Design the wall at the rear of a drone's pod. It carries the pusher motor and tail wheel, and keeps the fuel cell's warm air away from the motor. Datum: the motor's axis at the wall's rear plane. The pod there is 178 mm wide outside, from 81 mm above to 103 below, with a keel down to 158 below; its skin is 1.2 mm thick.

The motor's plate lies 52 mm behind, on four M4 screws in a 76 mm square, at the round ends of arms 12 mm wide. A 48 × 14 × 34 mm controller stands on its front, 31 mm below the axis, and needs cooling air; its leads go forward. The tail cowl has M3 screws 12 mm behind, ±74 to the sides, 3 below. A flat wheel strut bears on a face 20 mm left, with M4 screws 36 ahead and 142 below, and 43 ahead and 117 below.

Peak motor torque is 4.2 N m; the wheel takes 115 N on landing. Sixty a year.

Wall, motor stand and strut seat belong together, since each would otherwise need its own joint. PA12 sintered in one piece does that at 60 a year with no tool.

The wall is 1.6 mm thick and has one 18 mm hole, for the leads. They leave most of it open, and warm air would leak past them to the motor, so a plug of closed-cell foam, 24 mm across, 12 mm long and slit for the leads, is pressed in round them. The hole squeezes it by a quarter, and its ends stand 3 mm over the edge on both sides of the wall, which holds it; those of a 20 mm plug would stand over by only 1 mm. A 14 mm wide rim bonds to the skin. Behind the wall stands a drum of 100 mm diameter with a 1.6 mm wall, which holds the plate at its distance and surrounds the controller. Windows 40 mm wide and 34 mm long, above and below, let cooling air through.

Four columns along the drum carry the M4 inserts. They lie 53.7 mm from the axis, so peak torque puts only 4.2 / (4 × 0.0537) = 20 N on each screw. Their ends are recessed 2 mm round the plate to centre it. Eight ribs, 14 mm deep, run out from the drum's circle against whirl of the propeller: seven to the rim, and the lowest, in the keel, to about 5 mm short of it. An 11 mm web holds the strut's inserts, and two lugs take the cowl.

The model, in CadQuery:

```python
"""Motor bulkhead. Shuts the fuel cell's warm air off from the pusher. It carries a drum for that, lugs for the cowl, and the tail strut.

Drawn in the drone's axes, x forward, y left, z up: the brief's datum lies at (-700, 0, 325).
"""

import math
import cadquery as cq

SIDES = (1, -1)                             # left, right
BOND, SLIP = 0.2, 0.3                       # on the diameter of a bonded seat, and of one that slides together
INSERT = {2.5: 5, 3: 6, 4: 8, 5: 8}         # lengths of the heat-set inserts
PUSHER_Z = 325
CREASE = 304
POD = (130, 140, 435, CREASE, 2.8, 4, 9)
POD_WALL = 1.2
LINING = POD_WALL + BOND / 2                # from the outside to the frames
REAR_SEAM = -330
COWL_SEAM = -700
POD_END = -808
REAR_ROWS = [(POD_END, 53, 272, 378, PUSHER_Z, 2, 2, 0, 350, 0), (-770, 66, 256, 389, 317, 2.05, 2.05, 2, 350, 0), (-730, 80, 236, 399, CREASE, 2.2, 2.1, 4, 350, 0),
             (COWL_SEAM, 89, 222, 406, CREASE, 2.3, 2.2, 5, 350, 0), (-650, 101, 206, 418, CREASE, 2.4, 2.3, 6, 352, 0), (-570, 116, 182, 429, CREASE, 2.6, 2.7, 8, 356, 4),
             (-470, 126, 157, 434, CREASE, 2.8, 3.4, 9, 362, 6), (-410, 129, 144, 435, CREASE, 2.8, 3.8, 9, 364, 5), (-362, *POD, 365, 0), (REAR_SEAM, *POD, 365, 0)]
RIDGE_TOP = 14                              # the height over which a ridge runs out upward
KEEL_ROWS = [(-795, 12, 278, 304, 290, 2, 2, 0), (-783, 27, 240, 310, 285, 2, 2.2, 2), (-760, 39, 200, 310, 275, 2, 2.4, 4), (-730, 44, 175, 305, 260, 2, 2.8, 5),
             (-690, 46, 165, 300, 245, 2, 3, 5), (-600, 47, 159, 280, 225, 2, 3, 5), (-510, 44, 156, 250, 205, 2, 2.8, 5), (-420, 28, 160, 220, 190, 2, 2.4, 5)]
BAND = 14
COWL_LUG = (-712, 74, 322)
WHEEL_X = -700
WHEEL_D = 96
STRUT_Y = 20
STRUT_RAKE = 15
STRUT_SCREWS = (140, 166)
STRUT_RADII = (8, 14)
MOTOR_HUB = 54
MOUNT_T = 4
MOUNT_ARM = 12
PUSHER_SQUARE = 76                          # between the four screws that hold a mount
CONTROLLER_Y = 31
DRUM_D = 100                                # on the bulkhead, for the pusher
PUSHER_BASE = POD_END - 2 + MOTOR_HUB


def section(x, half, z0, z1, mid, n_above, n_below, lean, ridge=None, swell=0):
    """The outline across X at x, widest at height mid. n: 2 an ellipse, 4 nearly square. Sides that lean meet in a crease."""
    def bump(z):
        away = (z - ridge) / (RIDGE_TOP if z > ridge else mid - ridge) if swell else 1
        return swell * math.cos(min(away, 1) * math.pi / 2) ** 2

    edges = []
    for high, power, count in ((z1 - mid, n_above, 48 if ridge else 16), (z0 - mid, n_below, 16)):
        slant = math.tan(math.radians(lean)) * abs(high)
        turns = [k * math.pi / 400 for k in range(401)]
        rise = [math.sin(t) ** (2 / power) if 0 < k < 400 else 0 for k, t in enumerate(turns)]
        fine = [((half - slant * r) * math.copysign(abs(math.cos(t)) ** (2 / power), math.cos(t)), mid + high * r) for t, r in zip(turns, rise)]
        run = [0]
        for a, b in zip(fine, fine[1:]):
            run.append(run[-1] + math.dist(a, b))
        steps = [run[-1] * k / count for k in range(1, count)]
        spots = [(sum(r <= s for r in run) - 1, s) for s in steps]
        between = [[a + (b - a) * (s - run[i]) / (run[i + 1] - run[i]) for a, b in zip(fine[i], fine[i + 1])] for i, s in spots]
        points = [cq.Vector(x, y + math.copysign(bump(z), y), z) for y, z in (fine[0], *between, fine[-1])]
        ways = [cq.Vector(0, -slant, way * high).normalized() * (run[-1] / count) for way in (1, -1)]
        edges.append(cq.Edge.makeSpline(points, tangents=ways, parameters=list(range(count + 1)), scale=False))
    return cq.Wire.assembleEdges(edges)


def even(rows, count):
    """Rows at even steps, on curves that pass through the given ones and never overshoot them."""
    steps = [math.hypot(b[0] - a[0], max(abs(v - u) for u, v in zip(a[1:4], b[1:4]))) for a, b in zip(rows, rows[1:])]
    rates = [[(v - u) / h for u, v in zip(a, b)] for a, b, h in zip(rows, rows[1:], steps)]
    slopes = [rates[0], *([2 * p * q / (p + q) if p * q > 0 else 0 for p, q in zip(a, b)] for a, b in zip(rates, rates[1:])), rates[-1]]
    out = [rows[0]]
    for i in range(1, count - 1):
        s, k = i * sum(steps) / (count - 1), 0
        while s > steps[k]:
            s, k = s - steps[k], k + 1
        t, h = s / steps[k], steps[k]
        out.append([(1 + 2 * t) * (1 - t) ** 2 * a + t * (1 - t) ** 2 * h * p + t * t * (3 - 2 * t) * b + t * t * (t - 1) * h * q for a, b, p, q in zip(rows[k], rows[k + 1], slopes[k], slopes[k + 1])])
    return [*out, rows[-1]]


def body(rows, wall=0.0, count=20):
    """A smooth solid along X through the rows; with wall, the room inside it, as far as there is any."""
    rows = even(rows, count)
    if wall:
        near = [(rows[max(k - 1, 0)], rows[min(k + 1, count - 1)]) for k in range(count)]
        inset = [[wall * math.hypot(1, (b[i] - a[i]) / (b[0] - a[0])) for i in (1, 2, 3)] for a, b in near]
        rows = [(r[0], r[1] - w[0], r[2] + w[1], r[3] - w[2], *r[4:]) for r, w in zip(rows, inset)]
        rows = [r for r in rows if min(r[1], r[4] - r[2], r[3] - r[4]) > 3]
    return cq.Solid.makeLoft([section(*r) for r in rows])


def rear(inset=0.0):
    """The pod behind the tank bay, with its keel."""
    return cq.Workplane(obj=body(REAR_ROWS, inset, 28).fuse(body(KEEL_ROWS, inset)))


def slab(x, y, z):
    """A block between two values on each axis."""
    corner = tuple(min(v) for v in (x, y, z))
    return cq.Workplane("XY", origin=corner).box(*(abs(b - a) for a, b in (x, y, z)), centered=False)


def about(middle, size):
    return middle - size / 2, middle + size / 2


def insert_hole(places, d):
    """For a heat-set insert whose face is at each of the places, with room for the screw's tip below it."""
    return places.circle(d / 2 + 0.5).extrude(-INSERT[d] - 1.5)


drum = PUSHER_BASE + MOUNT_T
drum_length = COWL_SEAM - drum
rake = math.radians(STRUT_RAKE)
DRUM_FACE = cq.Plane(origin=(drum, 0, PUSHER_Z), xDir=(0, 1, 0), normal=(-1, 0, 0))
STRUT = cq.Plane(origin=(WHEEL_X, STRUT_Y, WHEEL_D / 2), xDir=(math.sin(rake), 0, math.cos(rake)), normal=(0, 1, 0))    # x up the strut, z through it


def drum_seats():
    return cq.Workplane(DRUM_FACE).rarray(PUSHER_SQUARE, PUSHER_SQUARE, 2, 2)


wall = (
    slab((COWL_SEAM, COWL_SEAM + BAND), about(0, 300), (100, 480))
    .cut(rear(LINING + 1.3))
    .union(slab((COWL_SEAM, COWL_SEAM + 1.6), about(0, 300), (100, 480)))
    .union(slab((COWL_SEAM, WHEEL_X + 62), (STRUT_Y - 11, STRUT_Y), (100, 226)))
)

# ribs, against the pusher's whirl
seam = cq.Plane(origin=(COWL_SEAM, 0, PUSHER_Z), xDir=(0, 1, 0), normal=(1, 0, 0))
ring = cq.Workplane(seam).circle(DRUM_D / 2).circle(DRUM_D / 2 - 1.6).extrude(BAND)
ribs = cq.Workplane(seam).polarArray(DRUM_D, 0, 360, 8).rect(DRUM_D + 2, 1.6).extrude(BAND)
wall = wall.union(ring).union(ribs).intersect(rear(LINING))

wall = (
    wall
    .union(cq.Workplane(DRUM_FACE).circle(DRUM_D / 2).circle(DRUM_D / 2 - 1.6).extrude(-drum_length))
    .union(drum_seats().circle(5).extrude(-drum_length))
    .union(drum_seats().circle((MOUNT_ARM + 3) / 2).extrude(-13).translate((-2, 0, 0)))
)
for s in SIDES:
    wall = wall.union(slab((COWL_LUG[0] - 7, COWL_SEAM), (s * (COWL_LUG[1] - 10), s * COWL_LUG[1]), about(COWL_LUG[2], 14)))

# The seats that centre the mount, the windows for cooling air, and the way for cables, which a slit foam plug closes round them
arm = MOUNT_ARM + SLIP
for angle in (45, -45):
    wall = wall.cut(cq.Workplane(DRUM_FACE).slot2D(PUSHER_SQUARE * math.sqrt(2) + arm, arm, angle).extrude(3))
wall = (
    wall
    .cut(slab((drum, drum + 34), about(0, 40), about(PUSHER_Z, 120)))
    .cut(cq.Workplane("YZ", origin=(COWL_SEAM - 1, CONTROLLER_Y, PUSHER_Z)).circle(18 / 2).extrude(5))
)

for s in SIDES:
    cowl_seat = cq.Plane(origin=(COWL_LUG[0], s * COWL_LUG[1], COWL_LUG[2]), xDir=(1, 0, 0), normal=(0, s, 0))
    wall = wall.cut(insert_hole(cq.Workplane(cowl_seat), 3))
wall = (
    wall
    .cut(insert_hole(cq.Workplane(STRUT).pushPoints([(x, 0) for x in STRUT_SCREWS]), 4))
    .cut(insert_hole(drum_seats(), 4))
    .cut(
        cq.Workplane(STRUT)
        .center((60 + STRUT_SCREWS[0]) / 2, 0)
        .rect(STRUT_SCREWS[0] - 60, 2 * STRUT_RADII[1] + 2)
        .extrude(30)
    )
)

result = wall
```
